Design the screw that slides a surgical drill to and fro inside a handpiece. Positions run rearward from the front face of the front bearing.

- Bearings: 3 mm bore and 3 mm wide, at 0 to 3 and 32.8 to 35.8 mm. The screw's thrust must reach only their inner rings, 4.3 mm across.
- Nut: PEEK, thread Tr5 with 2 mm lead and two starts, run dry. It sweeps from 5.9 to 29.8 mm.
- Pinion: 14 teeth of module 0.3 and 20°, 2 mm bore with a flat 0.2 mm deep, at 38.3 to 42.8 mm.

The screw turns at 3,000 rpm. Its peaks are 70 N of thrust either way and 0.075 N m from the pinion. Play in the nut adds directly to the bur's error, so the nut must wear slowly. The screw is washed and steam sterilised after each operation. 400 a year.

A dry plastic nut wears by the roughness of its screw, so the thread is polished and left uncoated. The steel is 303, which turns cleanly and needs no hardening against PEEK.

The thread runs from 4 to 31.8 mm, a little beyond the nut at both ends. A 1 mm shoulder, 3.6 mm across, follows at each end. It lies below the 3.7 mm thread root, so the tool runs out freely, and it touches only the bearing's inner ring.

Thread and both 3 mm journals are cut in one chucking on the tailstock, which keeps them coaxial; hence the centre hole in the front end. That hole is a 60° cone, 1.6 mm across at the mouth and 0.69 mm deep, with a 0.8 mm pilot that ends 1.8 mm in. The 60° tailstock centre bears on the cone, and its tip, 1.39 mm in, stays clear in the pilot. A plain 90° cone would touch it only at the tip and not locate the screw.

The rear end steps down to 1.97 mm, with a milled flat for the pinion. This is the weakest place: 0.075 N m on about 1.1 mm³, allowing for the flat, is 68 MPa in torsion. The pinion's teeth, on a pitch radius of 2.1 mm, also push it sideways with 38 N, 2.25 mm behind the step: 86 N mm on about 0.65 mm³ is 132 MPa in bending, which reverses with every turn. Together that is 177 MPa. Annealed 303 yields at only 200 to 240 MPa, so the screw is turned from cold-drawn bar with a yield of at least 350 MPa, about twice the stress.

That guards against yielding, but hardly against fatigue. The step's corner is drawn sharp, which raises the reversing 132 MPa about 1.7 times, to 224 MPa, and such bar endures only about 240 MPa. Before the screw is made, shaft and flat must be given a 0.15 mm radius where they meet the step. This lowers the factor to about 1.45 and the stress to 191 MPa. The pinion's bore then needs a 0.2 mm chamfer to clear the radius.

CAD program (FreeCAD, mm):

```python
"""Lead screw. The solid starts at its own front end, 0.3 mm ahead of the front bearing's front face.

Positions named X run from the handpiece's front face, which lies 9.2 mm ahead of that bearing face.
"""

import math
import FreeCAD as App
import Part
from FreeCAD import Vector

LEAD, STARTS = 2, 2  # trapezoidal thread Tr5x2P1
PLAY = 0.03
LEAD_IN = 0.3
RING_END = 14
BLOCK_WALL = 1
TAB_LENGTH = 6
FRONT_TAB_X, REAR_TAB_X = RING_END - TAB_LENGTH, 40
REAR_TAB_END = REAR_TAB_X + TAB_LENGTH
BEARING_BORE = 3
BEARING_WIDTH = 3
SHIM_THICK = 0.2
SCREW_D, SCREW_ROOT, SCREW_SHOULDER_D, SCREW_SHOULDER, CENTRE_HOLE = 5, 3.7, 3.6, 1, 1.6
CENTRE_PILOT, CENTRE_DEPTH = 0.8, 1.8  # the pilot clears the tip of the tailstock's centre
CENTRE_CONE = (CENTRE_HOLE - CENTRE_PILOT) / 2 / math.tan(math.radians(60 / 2))  # length of the 60 degree cone
CENTRE_POINT = CENTRE_PILOT / 2 / math.tan(math.radians(118 / 2))  # length of the drill's point
THREAD_ANGLE = 30
THREAD_PLAY = 0.04
GEARS_X, GEAR_WIDTH = 47.5, 4.5
PINION_BORE = 2
FLAT_DEPTH = 0.2
PITCH, PITCH_D = LEAD / STARTS, SCREW_D - LEAD / STARTS / 2
BEARINGS_X = (FRONT_TAB_X + BLOCK_WALL + SHIM_THICK, REAR_TAB_END - BLOCK_WALL - BEARING_WIDTH)
SCREW_X = BEARINGS_X[0] - LEAD_IN
THREAD_X, THREAD_END = BEARINGS_X[0] + BEARING_WIDTH + SCREW_SHOULDER, BEARINGS_X[1] - SCREW_SHOULDER


def from_front(front, *corners):
    """A profile whose corners are given along the handpiece, measured from the piece's own front end."""
    return [(d, x - front, *rest) for d, x, *rest in corners]


LEAD_SCREW = from_front(
    SCREW_X, (0, SCREW_X + CENTRE_DEPTH), (CENTRE_PILOT, SCREW_X + CENTRE_DEPTH - CENTRE_POINT),
    (CENTRE_PILOT, SCREW_X + CENTRE_CONE), (CENTRE_HOLE, SCREW_X), (BEARING_BORE, SCREW_X, 0.2),
    (BEARING_BORE, THREAD_X - SCREW_SHOULDER), (SCREW_SHOULDER_D, THREAD_X - SCREW_SHOULDER),
    (SCREW_SHOULDER_D, THREAD_X), (SCREW_D, THREAD_X + 0.7), (SCREW_D, THREAD_END - 0.7), (SCREW_SHOULDER_D, THREAD_END),
    (SCREW_SHOULDER_D, BEARINGS_X[1]), (BEARING_BORE, BEARINGS_X[1]), (BEARING_BORE, GEARS_X, 0.2), (PINION_BORE - PLAY, GEARS_X),
    (PINION_BORE - PLAY, GEARS_X + GEAR_WIDTH, 0.2), (0, GEARS_X + GEAR_WIDTH))


def chamfered(profile):
    """The profile as (radius, 0, z) corners, with its chamfers drawn out."""
    corners = [Vector(d / 2, 0, z) for d, z, *_ in profile]
    points = []
    for k, corner in enumerate(corners):
        neighbours = (corners[k - 1], corners[(k + 1) % len(corners)])
        points += [corner + (other - corner).normalize() * profile[k][2] for other in neighbours] if len(profile[k]) > 2 else [corner]
    return points


def half_section(profile):
    points = chamfered(profile)
    return Part.Face(Part.makePolygon(points + points[:1]))


def groove_width(depth):
    """The trapezoidal thread's groove, at a depth below its pitch line."""
    return (PITCH + THREAD_PLAY) / 2 - 2 * depth * math.tan(math.radians(THREAD_ANGLE / 2))


def thread_grooves(root, mouth, turns):
    """The grooves of all starts, between two diameters, from z = 0 on +x, joined by a band outside the mouth."""
    narrow, wide = groove_width(abs(root - PITCH_D) / 2) / 2, groove_width(-abs(mouth - PITCH_D) / 2) / 2
    corners = []
    for k in range(STARTS):
        z = k * PITCH
        corners += [(mouth, z - wide), (root, z - narrow), (root, z + narrow), (mouth, z + wide)]
    corners += [(mouth + 0.4, (STARTS - 1) * PITCH + wide), (mouth + 0.4, -wide)]
    helix = Part.Wire(Part.makeLongHelix(LEAD, turns * LEAD, PITCH_D / 2, 0).Edges)
    return helix.makePipeShell([half_section(corners).OuterWire], True, True)


screw = half_section(LEAD_SCREW).revolve(Vector(0, 0, 0), Vector(0, 0, 1), 360)
grooves = thread_grooves(SCREW_ROOT, SCREW_D + 0.4, math.ceil((THREAD_END - THREAD_X) / LEAD) + 2)
screw = screw.cut(grooves.translated(Vector(0, 0, THREAD_X - SCREW_X - LEAD)))
screw = screw.cut(Part.makeBox(
    PINION_BORE, PINION_BORE, GEAR_WIDTH,
    Vector((PINION_BORE - PLAY) / 2 - FLAT_DEPTH, -PINION_BORE / 2, GEARS_X - SCREW_X)))

result = screw
Part.show(result)
```
